The cabinet of our floor-standing lab machine rolls on four castors, and I want their tops and the beams above them hidden along both sides and the back. Heights are from the ground, depths from the cabinet's front line.

The steel floor plate is 696 mm wide and 4 mm thick, with its top at 132 mm. Its rear edge is at 568 mm deep, and its two rear corners are cut off 3 mm at 45°. Two square beams run across under it, from 68 to 128 mm high. The cabinet's walls start at 133 mm; their outer faces are 700 mm apart, and the back's outer face is at 570 mm. A curved footrest face of 2 mm sheet closes the front. Its outside ends at the front line, its inside corners 1.03 mm behind it.

The castor wheels are 50 mm high. The machine must roll over door sills and cables. This piece carries no weight, but it gets knocked and is wiped with 70% ethanol. We build 200 machines a year.

The brief asks for a cover round three sides that carries nothing, so one strip of 2 mm DC01 steel will do. It is laser cut, bent twice into a U, welded to the floor plate and powder coated. A single strip leaves no joint at the rear corners, where knocks land.

Outside it measures 700 mm wide and reaches 570 mm deep, flush with the walls above. Inside it is 696 mm wide, so it fits the plate directly. The bends have a 2 mm inside radius, and the plate's 3 mm corner cuts clear them.

The strip is 76 mm high, from 56 to 132 mm above the ground. Its top is level with the plate and leaves 1 mm under the walls. Its lower edge hides the beams with 12 mm to spare, yet leaves 56 mm for sills and cables. The two front ends stop 1.1 mm behind the front line, so they don't run into the footrest's face. That leaves only 0.07 mm, which is finer than bending holds, so an end that touches is filed back before welding.

The part in CadQuery (millimetres):

```python
"""Skirt, with z = 0 at its lower edge, 56 mm above the ground."""

import cadquery as cq

HALF = 350
DEPTH = 570
SHEET = 2
SKIRT_Z = 56
FLOOR = 132

FRONT = 1.1
HEIGHT = FLOOR - SKIRT_Z


def block(half, back, radius):
    """Block from the open front to the back, with its two back corners rounded."""
    return (
        cq.Workplane("XY")
        .moveTo(-half, FRONT)
        .lineTo(-half, back)
        .lineTo(half, back)
        .lineTo(half, FRONT)
        .close()
        .extrude(HEIGHT)
        .edges("|Z and >Y")
        .fillet(radius)
    )


# the inside bend radius is one thickness
outer = block(HALF, DEPTH, 2 * SHEET)
inner = block(HALF - SHEET, DEPTH - SHEET, SHEET)

result = outer.cut(inner)
```
